Job: push the two arms of a hair straightener apart. They turn about one pivot, from 11.5° open to shut. The spring must give at least 250 Nmm in the open position, so that the arm doesn't flap, and no more than 500 Nmm shut.

Datum: the pivot axis, and the middle plane between the hinge's cheeks. The spring sits round a hub 8.2 mm in diameter. Along the axis it has from 3.7 mm on one side of the middle plane, where a flange stands, to 7.7 mm on the other. Each arm offers a slotted saddle 13 mm ahead of the pivot and 14.6 mm from the plane in which the plates meet. The saddles lie 2.8 mm either side of the middle plane, and their slots slope at 33° to that plate plane.

The air is damp. 100,000 a year are needed.

Torque about a pivot, with a hub already there, points to a torsion coil with a straight leg for each arm. I use 301 stainless spring wire for the damp, coiled on a wire former.

The wire is 1.6 mm, the mean diameter 10.4 mm, and the coil has 3.3 turns. The legs bend too: they bear on the saddles 18.9 mm from the coil, which counts as 2 x 18.9 / (3π x 10.4), about 0.4 turn more. Together they give 193,000 x 1.6⁴ / (64 x 10.4 x 3.7), about 9 Nmm per degree. The legs stand 77.5° apart when fitted open. They are coiled 32° wider, which gives about 287 Nmm open and about 390 Nmm shut. The bending stress is then about 970 MPa before the coil's curvature is allowed for.

Closing winds the coil tighter. Its 8.8 mm bore shrinks by about 0.1 mm and still clears the hub. The coil is 7.2 mm long over the wire, just short of the flange. The legs are 20 mm long and end about 1 mm past the saddles' middles.

The model, in CadQuery:

```python
"""Opening spring."""

import math
import cadquery as cq

OPEN = 11.5  # degrees at rest
WIRE, COIL_R, COIL_PITCH, COIL_TURNS, SPRING_LEG, LEG_ANGLE = 1.6, 5.2, 1.7, 3, 20, 33
WRAP = 360 * COIL_TURNS + 180 - 2 * LEG_ANGLE - OPEN
COIL_L = COIL_PITCH * WRAP / 360
COIL = (
    cq.Wire.makeHelix(COIL_PITCH, COIL_L, COIL_R)
    .rotate(cq.Vector(0, 0, 0), cq.Vector(1, 0, 0), 90)
    .rotate(cq.Vector(0, 0, 0), cq.Vector(0, 1, 0), 90 - LEG_ANGLE)
    .translate(cq.Vector(0, COIL_L / 2, 0))
)
LEG_SIN, LEG_COS = math.sin(math.radians(LEG_ANGLE)), math.cos(math.radians(LEG_ANGLE))
LOWER_LEG = cq.Plane(
    origin=(COIL_R * LEG_SIN, COIL_L / 2, -COIL_R * LEG_COS),
    xDir=(0, 1, 0),
    normal=(-LEG_COS, 0, -LEG_SIN),
)


def make_opening_spring():
    coil = cq.Workplane(LOWER_LEG).circle(WIRE / 2).sweep(COIL, isFrenet=True)
    lower_leg = cq.Workplane(LOWER_LEG).circle(WIRE / 2).extrude(SPRING_LEG)
    upper_leg = lower_leg.rotate((0, 0, 0), (1, 0, 0), 180).rotate((0, 0, 0), (0, 1, 0), OPEN)
    return coil.union(lower_leg).union(upper_leg)


result = make_opening_spring()
```
